- The middle bar of a floor robot's front bumper. It carries a range sensor and backs a soft safety edge.
- Datum: middle of the bar's outer face. That face is 600 mm long between its corners.
- At each end it is welded to a bar of 30 × 60 mm section, 60 mm upright, which turns back by 45°.
- Sensor at the datum: body 21 mm across and 20 mm deep, held by two M4 screws 18 mm to either side. Its cable runs on into the neighbouring bars. There is no access from behind.
- The safety edge is glued along the underside.
- Load: 1,370 kg stopped from 0.1 m/s in 7 mm, about 1 kN at the middle.
- Knocks and concrete dust; 150 a year.

Matching the neighbours' 30 × 60 section lets the joints close on plain mitres. Each end is sawn at 22.5°, half the turn, so both cut faces are the same size. Hollow section with a 2 mm wall leaves room inside for the sensor and a path for its cable through the open ends.

The front wall alone is drilled: 22 mm for the sensor body and two 6 mm holes for flush M4 rivet nuts, which set from outside. The rear wall stays whole.

Treating the bar as simply supported over its 588 mm centre line, 1 kN gives 147 N m. At the sensor hole the section modulus is about 2.4 cm³, so the stress is about 60 MPa. S235 is ample and welds easily. The bar is sawn, drilled in a jig and powder coated once the bumper is welded.

CAD program (OpenSCAD, mm):

```openscad
// Bumper front.
//
// x runs along the bar and z is up. The origin is the middle of the section; the datum on the outer face lies at y = -15.

$fn = 96;

HALF = 450;
T = 2;  // the tube's wall; its inner corner radius is one thickness
NUT_HOLE = 6;  // M4
BUMPER_CUT = 150;
BUMPER_W = 30;
BUMPER_H = 60;

MITRE = 22.5;
BUMPER_SHORT = BUMPER_W / 2 * tan(MITRE);  // a mitre's middle lies this far behind its point
BUMPER_FRONT = HALF - BUMPER_CUT - BUMPER_SHORT;
x0 = -BUMPER_FRONT;
x1 = BUMPER_FRONT;
mitres = [MITRE, -MITRE];
sonar = 0;

module rounded_rectangle(w, h, r) {
    offset(r = r)
        square([w - 2 * r, h - 2 * r], center = true);
}

// Hollow section along x, w across y; a mitre moves that end along x by its tangent times y.
module box_tube(w, h, wall, x0, x1, mitres = [0, 0]) {
    m0 = w * tan(mitres[0]);
    m1 = w * tan(mitres[1]);
    intersection() {
        translate([x0 - w, 0, 0])
            rotate([90, 0, 90])
                linear_extrude(x1 - x0 + 2 * w)
                    difference() {
                        rounded_rectangle(w, h, 2 * wall);
                        rounded_rectangle(w - 2 * wall, h - 2 * wall, wall);
                    }
        translate([0, 0, -h])
            linear_extrude(2 * h)
                polygon([[x0 - m0, -w], [x1 - m1, -w], [x1 + m1, w], [x0 + m0, w]]);
    }
}

// A hole through the outer face, from the middle of the section toward -y.
module hole(x, d) {
    translate([x, 0, 0])
        rotate([90, 0, 0])
            cylinder(d = d, h = BUMPER_W);
}

difference() {
    box_tube(BUMPER_W, BUMPER_H, T, x0, x1, mitres);
    hole(sonar, 22);
    for (u = [-18, 18])
        hole(sonar + u, NUT_HOLE);
}
```
